A thruster pod swings ±90° on this single stub axle, which also leads the pod's 5 mm motor cable, inside an 8 mm sleeve, into the hull. Measured along the axle from the frame plate's inner face, two plain bushes of 16 mm bore lie inboard, between 0 and −36 with 1 mm flanges at both ends; a bronze wheel with a 16 mm bore and a 4 mm key fills 1.2 to 9.2, a 22 mm hole in the plate runs out to 15, and the pod's plastic pad lies at 30, with a 14.3 mm recess 3.3 deep and four 3.5 mm screws on a 22 mm square. The pod pushes 90 N at 97 and the wheel turns it with up to 6 N m, always in sea water; 48 are wanted a year.

Every surface but the keyway and the screw holes is round, so the axle is turned from bar. It is 316 stainless, because it runs wet in plain bushes.

The cable's sleeve sets the bore at 8.1 mm and the bushes set the outside at 16. Bending is greatest in the outer bush: 90 N × 102 mm = 9.2 N m on a section modulus of 376 mm³, or 24 MPa. The keyway is 2.5 mm deep. It turns with the pod and stays at right angles to the thrust, so it lies where bending is least.

A shoulder of 21 mm stops the wheel at 9.2 and passes the plate's hole with 0.5 mm to spare. A flange of 42 × 4 mm spreads the load on the plastic pad, and a 14 mm spigot centres it. A circlip behind the inner bush keeps the axle in.

CAD program (FreeCAD, mm):

```python
"""Trunnion. Hollow, for the motor's cable; z = 0 is the frame plate's inner face, z runs out to the pod, and the key lies on +x, which points down while the pod is level."""

import FreeCAD as App
import Part
from FreeCAD import Vector

FRAME_X = 232
POD_X = 329
DUCT_PAD = 67
PAD_SCREWS = 22
GEAR_Z = (1.2, 9.2)
BRACKET_T = 36
TRUNNION_D, TRUNNION_BORE, TRUNNION_END, TRUNNION_FLANGE = 16, 8.1, -41, (42, 4)
KEY = (4, 4, 8)
KEY_DEPTH = 2.5
RUN = 0.04


def corners_of(size, at=(0, 0), z=0):
    return [Vector(at[0] + i * size[0] / 2, at[1] + j * size[1] / 2, z) for i in (-1, 1) for j in (-1, 1)]


def turned(profile):
    """A profile of (radius, z), revolved about z."""
    points = [Vector(x, 0, z) for x, z in profile]
    face = Part.Face(Part.makePolygon(points + points[:1]))
    return face.revolve(Vector(0, 0, 0), Vector(0, 0, 1), 360)


TRUNNION_PAD = POD_X - DUCT_PAD - FRAME_X
TRUNNION_CLIP = -BRACKET_T - 1.2
KEY_Z = sum(GEAR_Z) / 2


def keyway(d):
    x, w = d / 2 - KEY_DEPTH, KEY[0] / 2
    low, high = KEY_Z - KEY[2] / 2 + w, KEY_Z + KEY[2] / 2 - w
    a, b, c, e = Vector(x, -w, low), Vector(x, w, low), Vector(x, w, high), Vector(x, -w, high)
    slot = Part.Wire([
        Part.Arc(a, Vector(x, 0, low - w), b).toShape(),
        Part.LineSegment(b, c).toShape(),
        Part.Arc(c, Vector(x, 0, high + w), e).toShape(),
        Part.LineSegment(e, a).toShape(),
    ])
    return Part.Face(slot).extrude(Vector(d - x, 0, 0))


r, (flange, thick), face = (TRUNNION_D - RUN) / 2, TRUNNION_FLANGE, TRUNNION_PAD
trunnion = turned([(TRUNNION_BORE / 2, TRUNNION_END), (r - 0.8, TRUNNION_END), (r, TRUNNION_END + 0.8), (r, TRUNNION_CLIP - 1.1), (7.6, TRUNNION_CLIP - 1.1), (7.6, TRUNNION_CLIP), (r, TRUNNION_CLIP),
                   (r, GEAR_Z[1]), (10.5, GEAR_Z[1]), (10.5, face - thick), (flange / 2, face - thick), (flange / 2, face), (7, face), (7, face + 2.5), (6.5, face + 3), (TRUNNION_BORE / 2, face + 3)])
trunnion = trunnion.cut(keyway(TRUNNION_D))

# duct screws
for at in corners_of((PAD_SCREWS, PAD_SCREWS), z=face - thick - 1):
    trunnion = trunnion.cut(Part.makeCylinder(3.8 / 2, thick + 2, at))

result = trunnion
Part.show(result)
```
